Soft antenna for a giant beetle, to be shaped round a steel rod that is already settled. It should look jointed from a few metres away and be 300 to 370 mm long.

Measure along the rod from the axis of the cross shaft that carries it. The rod is 4 mm thick, runs straight for 95 mm, bends through 49° on a 225 mm radius, and ends at 300 mm. The shaft is 8 mm thick and must stay free.

The antenna swings 16° each way inside a round pit in the face. The pit is 30 mm wide at 10 mm behind the shaft and opens evenly to 70 mm at 60 mm ahead of it.

Visitors will grab it. The rod may bend and be bent back; the tip must not be hard. Sun and rain. 40 a year.

Foam cast round the rod gives a soft antenna that bends with its core and needs no glue. The rod's curve lies in one plane, so the mould parts in that plane and both halves draw without slides.

The foam begins 14 mm from the shaft's axis and leaves the shaft free. It starts slim, 18 mm across. At 58 mm out it is 25 mm thick, and a 16° swing shifts it by 16 mm; together that takes 28.5 mm of the pit's 34 mm radius.

Farther out, swellings of up to 40 mm alternate with waists of 29 to 32 mm, which reads as joints. Each section is round, so nothing undercuts the parting plane.

The foam runs on to about 337 mm, some 37 mm past the rod's end, and closes in a dome. A poke in the eye meets foam, not steel. Elastic paint seals it.

The part in FreeCAD (millimetres):

```python
"""Antenna."""

import math

import FreeCAD as App
import Part
from FreeCAD import Vector

FEELER_SHAFT = 8
FEELER_CORE = 4
FEELER_CORE_L = 300
FEELER_STEM, FEELER_R, FEELER_BEND = 95, 225, 57  # straight, then an arc
FEELER_ROWS = [(14, 9), (36, 12), (58, 12.5), (82, 16.5), (106, 14.5), (130, 19), (154, 16), (178, 19), (204, 16), (232, 17), (262, 16), (294, 20), (318, 19)]


def sin(degrees):
    return math.sin(math.radians(degrees))


def cos(degrees):
    return math.cos(math.radians(degrees))


def curve(knots, rows):
    """A function that gives the row at any place on smooth curves through the rows."""
    rates = [[(v - u) / (t - s) for u, v in zip(a, b)] for a, b, s, t in zip(rows, rows[1:], knots, knots[1:])]
    spans = [t - s for s, t in zip(knots, knots[1:])]
    slopes = [[(p * h + q * g) / (g + h) for p, q in zip(a, b)] for a, b, g, h in zip(rates, rates[1:], spans, spans[1:])]
    slopes = [[2 * p - q for p, q in zip(rates[0], slopes[0])], *slopes, [2 * p - q for p, q in zip(rates[-1], slopes[-1])]]

    def row(place):
        k = min(max(sum(place >= s for s in knots) - 1, 0), len(spans) - 1)
        h, t = spans[k], (place - knots[k]) / spans[k]
        return [(1 + 2 * t) * (1 - t) ** 2 * a + t * (1 - t) ** 2 * h * p + t * t * (3 - 2 * t) * b + t * t * (t - 1) * h * q
                for a, b, p, q in zip(rows[k], rows[k + 1], slopes[k], slopes[k + 1])]

    return row


def even(rows, step):
    """Rows about a step apart, from the first to the last of the given ones."""
    knots = [0]
    for a, b in zip(rows, rows[1:]):
        knots.append(knots[-1] + math.dist(a, b))
    row, count = curve(knots, rows), math.ceil(knots[-1] / step)
    return [row(knots[-1] * k / count) for k in range(count + 1)]


def spline(points, tangents):
    """A cubic spline through the points at parameters 0, 1, 2..., with these derivatives at its ends."""
    last = len(points) - 1
    first_pole = points[0] + tangents[0] / 3
    last_pole = points[-1] - tangents[1] / 3

    # The inner poles solve a tridiagonal system
    diagonal = [3.5] + [4.0] * (last - 3) + [3.5]
    poles = [p * 6 for p in points[1:-1]]
    poles[0] = poles[0] - first_pole * 1.5
    poles[-1] = poles[-1] - last_pole * 1.5
    for k in range(1, len(poles)):
        diagonal[k] -= 1 / diagonal[k - 1]
        poles[k] = poles[k] - poles[k - 1] / diagonal[k - 1]
    poles[-1] = poles[-1] / diagonal[-1]
    for k in range(len(poles) - 2, -1, -1):
        poles[k] = (poles[k] - poles[k + 1]) / diagonal[k]

    bspline = Part.BSplineCurve()
    bspline.buildFromPolesMultsKnots(
        [points[0], first_pole, *poles, last_pole, points[-1]],
        [4] + [1] * (last - 1) + [4],
        [float(k) for k in range(last + 1)],
        False,
        3,
    )
    return bspline.toShape()


def ring(points):
    """A smooth closed outline, in two halves."""
    half = len(points) // 2
    there, back = (points[1] - points[-1]) / 2, (points[half + 1] - points[half - 1]) / 2
    return Part.Wire([spline(points[:half + 1], [there, back]), spline([*points[half:], points[0]], [back, there])])


def limb(rows, step=10, ends=(1, 1)):
    """A smooth solid along a path in the XZ plane, through rows of x, z, half height and half width. ends: how far each end is domed, as a share of its radius."""
    path = even(rows, step)
    ways = [Vector(b[0] - a[0], 0, b[1] - a[1]).normalize() for a, b in zip([path[0], *path], [*path[1:], path[-1]])]
    cuts = [(Vector(x, 0, z), way, high, wide) for (x, z, high, wide), way in zip(path, ways)]
    for sign, depth in zip((-1, 1), ends):
        centre, way, high, wide = cuts[0 if sign < 0 else -1]
        count = 2 + round(high / 8)
        dome = [(centre + way * (sign * depth * high * sin(a)), way, high * cos(a), wide * cos(a))
                for a in (80 * k / count for k in range(1, count + 1))] if depth else []
        cuts = dome[::-1] + cuts if sign < 0 else cuts + dome
    rings = [ring([centre + Vector(-way.z, 0, way.x) * (high * sin(a)) + Vector(0, wide * cos(a), 0) for a in range(0, 360, 30)])
             for centre, way, high, wide in cuts]
    return Part.makeLoft(rings, True, False, False, 8)


def make_antenna_core():
    angle = FEELER_BEND - 8
    arc = FEELER_R * math.radians(angle)
    runs = (-FEELER_SHAFT / 2, FEELER_STEM, FEELER_STEM + arc / 2, FEELER_STEM + arc, FEELER_CORE_L)
    points = []
    for run in runs:
        x, z = along_bend(FEELER_STEM, FEELER_R, angle, run)
        points.append(Vector(x, 0, z))
    start, bend_start, bend_middle, bend_end, end = points
    path = Part.Wire([
        Part.LineSegment(start, bend_start).toShape(),
        Part.Arc(bend_start, bend_middle, bend_end).toShape(),
        Part.LineSegment(bend_end, end).toShape(),
    ])
    profile = Part.Wire([Part.Circle(start, Vector(1, 0, 0), FEELER_CORE / 2).toShape()])
    return path.makePipeShell([profile], True, False)


def along_bend(straight, radius, angle, run):
    """x, z at that distance along a path that starts along +x and then bends upward."""
    turned = min(max(run - straight, 0) / radius, math.radians(angle))
    rest = max(run - straight - radius * math.radians(angle), 0)
    return min(run, straight) + radius * math.sin(turned) + rest * math.cos(turned), radius * (1 - math.cos(turned)) + rest * math.sin(turned)


def feeler_form():
    return limb([(*along_bend(FEELER_STEM, FEELER_R, FEELER_BEND, run), r, r) for run, r in FEELER_ROWS], step=7, ends=(0, 1))


antenna = feeler_form().cut(make_antenna_core())

result = antenna
Part.show(result)
```
